The dry heart of a pool robot: an open-topped housing for motor, electronics and a 73 Wh lithium pack, so it must be self-extinguishing. Datum: centre, z up.

- Depth 2 m: 0.2 bar outside.
- Lid: meets it at z 175.5, 128 square; fixings at (±60, 0), (±60, ±42.5) and (±24, ±60); dowel hole 3.4 at (54.5, 54.5). A 2.5 cord runs on a 107 mm square, corner radius 11.5.
- End caps at x ±62, axis z 115: flange 67, spigot 54 x 8 with a 54 x 2 O-ring, six fixings at radius 34, a 3.4 notch at the top.
- The motor enters at +x only.
- Battery cradle: 97.6 x 70.7, underside at z 139; its circuit board stands off the +y side, out to y 46.2 and down to z 101, so it goes in one way round only. Leads rise in the corners.
- Two M4 electrodes through the floor at (±8, -16), each on a 4.5 x 1 O-ring.
- Straps carry it under its floor, at z 80.
- 60,000 a year.

Water pressure is the main load on the walls. A flat floor 100 mm square and 3 mm thick, held at its edges, sees 0.308 x 0.02 x 100² / 3² = 6.8 MPa, which PC-ABS carries easily. I take the V0 grade because of the battery. The housing is a moulded cup 106 mm square, with rounded lower edges where the straps bear.

The rim widens to a 4.4 mm flange. Its groove is 1.8 mm deep, so the 2.5 mm cord is squeezed by 28% where the faces meet. The ten fixings are at most 48 mm apart, to limit bowing between them.

Each port has a bore that leaves 1.56 mm for the cap's 2 mm O-ring, and a 3 mm key that sets the cap's angle.

Inside, ribs carry the cradle at z 139 and fence off the corners for the leads. One more rib blocks a cradle that is turned round, and another blocks the motor at the wrong port. The electrodes' O-rings lie in counterbores from below.

The battery's gas needs a way out of the sealed cup. One failing 2.2 Ah cell can give off about 4 litres, and the cup holds under 1 litre of air, so without one the pressure would pass 4 bar: the floor would see 0.308 x 0.4 x 100² / 3² = 137 MPa, over twice what PC-ABS bears, and burst. So the floor has a 12.2 mm hole at (0, 10) for an M12 relief valve on an O-ring, with an 8 mm bore and its nut inside, that opens outward at 0.3 bar; the water outside presses it shut. At 0.3 bar the floor sees 0.308 x 0.03 x 100² / 3² = 10.3 MPa.

The part in CadQuery (millimetres):

```python
"""Motor housing."""

import math
import cadquery as cq

DRAFT = 1  # degrees
LEAST_DRAFT = 0.6  # on the cup's walls, most bosses and ribs, and in bores
PILOT, BOSS = 2.8, 7  # for 3.5 mm thread-forming screws
PUMP_Z = 115
TUB_HALF, TUB_WALL, TUB_Z, TUB_R, TUB_BILGE = 53, 3, (80, 175.5), 11, 20
GROOVE_W = 3.3
GROOVE_DEEP = 1.8
FLANGE_HALF = 64
FLANGE_T = 4.4
LID_T = 3.5
LID_SCREW_R, LID_BOSS_L, LID_DOWEL = 60, 12, (54.5, 54.5)
LID_SCREWS = [(a * LID_SCREW_R, y) for a in (-1, 1) for y in (-42.5, 0, 42.5)] + [(x, b * LID_SCREW_R) for b in (-1, 1) for x in (-24, 24)]
PORT_X, PORT_R, PORT_SCREW_R, PORT_RING = 62, 27, 34, (54, 2)
CAP_T = 4
CAP_KEY = (3, 31.2)
ELECTRODES, ELECTRODE, ELECTRODE_RING, ELECTRODE_BOSS = [(-8, -16), (8, -16)], (4, 12), (4.5, 1), 2  # pan-head screws, each on an O-ring
CELL_D, PACK_L, PACK_PLAY = 18.6, 66.5, (0.5, 0.3)  # 18650 cells at their largest, three in series by three in parallel; the length takes in strips, paper and sleeve
CRADLE_Z, CRADLE_T = 139, 1.8
MOTOR_X = 40.5
VALVE, VALVE_HOLE = (0, 10), 12.2  # M12 relief valve, which lets out a failing cell's gas


def across(x=0, y=0, z=0):
    """A plane that looks along +x, with y to the right and z up."""
    return cq.Plane((x, y, z), (0, 1, 0), (1, 0, 0))


def level(x=0, y=0, z=0):
    return cq.Plane((x, y, z), (1, 0, 0), (0, 0, 1))


def polar(r, degrees):
    return r * math.cos(math.radians(degrees)), r * math.sin(math.radians(degrees))


def slope(degrees):
    return math.tan(math.radians(degrees))


def rounded(w, l, r):
    """A rectangle with round corners."""
    outline = cq.Sketch().rect(w, l)
    return outline.vertices().fillet(r).reset() if r > 0 else outline


def block(on, w, l, h, r=0.0, draft=DRAFT):
    """A drafted block that stands on a plane, or hangs under it if h is negative."""
    less = abs(h) * slope(draft)
    far = rounded(w - 2 * less, l - 2 * less, r - less if r else 0)
    return cq.Workplane(on).placeSketch(rounded(w, l, r), far.moved(cq.Location((0, 0, h)))).loft(ruled=True)


def post(on, d, h, draft):
    """A round post that stands on a plane, or hangs under it if h is negative; a negative draft widens it away from the plane."""
    foot = cq.Plane(on.origin, on.xDir, on.zDir * math.copysign(1, h))
    cone = cq.Solid.makeCone(d / 2, d / 2 - abs(h) * slope(draft), abs(h))
    return cq.Workplane(obj=cone.moved(foot.location))


def boss(tip, length):
    """A screw boss from its tip to its root."""
    return post(tip, BOSS, length, -LEAST_DRAFT)


def turned(on, profile):
    """A profile of radii and heights, revolved about a plane's normal."""
    return cq.Workplane(cq.Plane(on.origin, on.xDir, on.yDir * -1)).polyline(profile).close().revolve(360, (0, 0), (0, 1))


def pilot(mouth, depth):
    """The cored hole of a thread-forming screw, with its lead-in."""
    r = PILOT / 2 + 0.05
    return turned(mouth, [(0, 0), (r + 0.35, 0), (r, -0.4), (r - depth * slope(LEAST_DRAFT), -depth), (0, -depth)])


def around(shape):
    """A shape on both ports' sides."""
    return cq.Workplane().add(shape).add(shape.rotate((0, 0, 0), (0, 0, 1), 180))


def four(shape):
    """A shape and its mirror images in the other three corners."""
    return shape.mirror("YZ", union=True).mirror("XZ", union=True)


def tub_body(inset):
    low, high = TUB_Z[0] + inset, TUB_Z[1]
    half, r = TUB_HALF - inset - (high - TUB_Z[0]) * slope(LEAST_DRAFT), TUB_BILGE - inset
    k = r * (1 - math.sqrt(0.5))
    bilge = (
        cq.Workplane("YZ")
        .moveTo(half - r + 0.3, low)
        .threePointArc((half + 0.3 - k, low + k), (half + 0.3, low + r))
        .lineTo(half + 4, high + 1)
        .lineTo(-half - 4, high + 1)
        .lineTo(-half - 0.3, low + r)
        .threePointArc((k - half - 0.3, low + k), (r - half - 0.3, low))
        .close()
        .extrude(70, both=True)
    )
    return block(level(z=high), 2 * (TUB_HALF - inset), 2 * (TUB_HALF - inset), low - high, TUB_R - inset, LEAST_DRAFT).intersect(bilge)


def groove_outline(grow):
    return rounded(2 * (TUB_HALF + 0.5 + grow), 2 * (TUB_HALF + 0.5 + grow), TUB_R + 0.5 + grow)


def flange(z, thick):
    """The rim that housing and lid share; the screws stand in it, 48 apart at most."""
    return block(level(z=z), 2 * FLANGE_HALF, 2 * FLANGE_HALF, thick, TUB_R + FLANGE_HALF - TUB_HALF, -DRAFT)


def lid_boss(x, y):
    """Tied to the wall: over a port along its whole width, for the slide, and elsewhere by a rib."""
    low, along_x = TUB_Z[1] - LID_BOSS_L, abs(x) == LID_SCREW_R
    if y:
        rib = level(math.copysign(TUB_HALF + 2, x), y, low + 1) if along_x else level(x, math.copysign(TUB_HALF + 2, y), low + 1)
        w, l = (8, 1.8) if along_x else (1.8, 8)
        return boss(level(x, y, low), LID_BOSS_L - 1).union(block(rib, w, l, LID_BOSS_L - 2, draft=-LEAST_DRAFT))
    r, root, way = BOSS / 2 - 0.3, TUB_HALF - 1, math.copysign(1, x)
    plan = (
        cq.Workplane(level(z=low - 1))
        .moveTo(way * root, r + 0.15)
        .lineTo(x, r)
        .threePointArc((x + way * r, 0), (x, -r))
        .lineTo(way * root, -r - 0.15)
        .close()
        .extrude(LID_BOSS_L)
    )
    return plan.intersect(block(cq.Plane((way * root, 0, TUB_Z[1]), (0, 1, 0), (way, 0, 0)), 20, 2 * LID_BOSS_L + 0.3, 15))


PORT_SCREWS = [polar(PORT_SCREW_R, 60 * k) for k in range(6)]
CRADLE_HALF, CRADLE_BACK = 2.5 * CELL_D + PACK_PLAY[0], PACK_L / 2 + PACK_PLAY[1]
CRADLE_END = CRADLE_BACK + CRADLE_T


def cradle_ribs():
    """One carries the cradle and guides its side; the next stops its end, and fences off the corner in which the leads rise."""
    low, top, out = TUB_Z[0] + 1, CRADLE_Z + 16, TUB_HALF - 2
    body = tub_body(TUB_WALL / 2)

    def rib(x, y, thick, z0, z1):
        return block(level((x + out) / 2, y, z1), out - x, thick, z0 - z1, draft=-LEAST_DRAFT).intersect(body)

    return [rib(45.5, 30.5, 1.6, low, CRADLE_Z), rib(CRADLE_HALF + CRADLE_T + 0.3, 30.5, 1.2, CRADLE_Z, top), rib(45.5, CRADLE_END + 1.1, 1.4, low, top)]


def electrode_bores():
    """The head's O-ring lies in the counterbore, squeezed by a quarter."""
    bore, cord = ELECTRODE_RING
    floor = cq.Workplane(level(z=TUB_Z[0])).pushPoints(ELECTRODES)
    holes = floor.circle((ELECTRODE[0] + 0.3) / 2).extrude(10)
    seats = cq.Workplane(level(z=TUB_Z[0])).pushPoints(ELECTRODES).circle((bore + 2.2 * cord) / 2).extrude(0.75 * cord)
    return holes.union(seats)


low, rim = TUB_Z
mouth, neck = across(PORT_X, 0, PUMP_Z), PORT_X - TUB_HALF + 2

port_bosses = cq.Workplane()
for y, z in PORT_SCREWS:
    port_bosses.add(boss(across(PORT_X, y, PUMP_Z + z), -neck))
port = post(mouth, 2 * PORT_R + 7, -neck, -DRAFT).union(port_bosses)
port = port.union(block(across(PORT_X, 0, PUMP_Z + CAP_KEY[1] + 0.5), CAP_KEY[0], 5, -neck, draft=-DRAFT))
port = port.union(block(across(PORT_X, 0, PUMP_Z + CAP_KEY[1] + 1.5), CAP_KEY[0], 3, CAP_T - 1, draft=3))  # clocks the end cap

under = [(FLANGE_HALF + 5, rim), (FLANGE_HALF + 5, rim - FLANGE_T + 0.4), (TUB_HALF - 3, rim - FLANGE_T)]
under += [(-u, v) for u, v in reversed(under)]
housing = flange(rim - FLANGE_T, FLANGE_T)
housing = housing.intersect(cq.Workplane("XZ").polyline(under).close().extrude(FLANGE_HALF + 5, both=True))  # draft for the ports' slides
housing = housing.union(tub_body(0))
for x, y in LID_SCREWS:
    housing = housing.union(lid_boss(x, y))
housing = housing.union(post(level(*LID_DOWEL, rim), 3, LID_T - 0.5, 3))
housing = housing.union(around(port))
housing = housing.cut(tub_body(TUB_WALL))

for rib in cradle_ribs():
    housing = housing.union(four(rib))
bar = block(level(0, 7 - TUB_HALF, CRADLE_Z + 16), 1.4, 11, low - CRADLE_Z - 15, draft=-LEAST_DRAFT)
housing = housing.union(bar.intersect(tub_body(TUB_WALL / 2)))  # bars a cradle that is turned round
housing = housing.union(block(level(-MOTOR_X, 0, PUMP_Z - 13), 1.6, 24, low + 14 - PUMP_Z, draft=-DRAFT))  # bars the motor from the wrong port

for x, y in ELECTRODES:
    housing = housing.union(post(level(x, y, low + TUB_WALL + ELECTRODE_BOSS), 9, -ELECTRODE_BOSS - 1, -DRAFT))
housing = housing.cut(electrode_bores())
housing = housing.cut(cq.Workplane(level(*VALVE, low)).circle(VALVE_HOLE / 2).extrude(TUB_WALL + 1))  # the valve's O-ring seals on the floor's underside

groove = cq.Workplane(level(z=rim)).placeSketch(groove_outline(GROOVE_W / 2)).extrude(-GROOVE_DEEP)
groove = groove.cut(cq.Workplane(level(z=rim)).placeSketch(groove_outline(-GROOVE_W / 2)).extrude(-GROOVE_DEEP))
housing = housing.cut(groove)

gland, pilot_r = PORT_R + 0.78 * PORT_RING[1], PORT_R + 0.12
bore = [(0, 0), (gland + 0.3, 0), (gland, -0.5), (gland, -2.9), (pilot_r + 0.3, -2.9), (pilot_r, -3.2), (pilot_r - neck * slope(LEAST_DRAFT), -neck - 3.2), (0, -neck - 3.2)]
housing = housing.cut(around(turned(mouth, bore)))
for y, z in PORT_SCREWS:
    housing = housing.cut(around(pilot(across(PORT_X, y, PUMP_Z + z), 10.2)))
for x, y in LID_SCREWS:
    housing = housing.cut(pilot(level(x, y, rim), LID_BOSS_L - 1.5))

result = housing
```
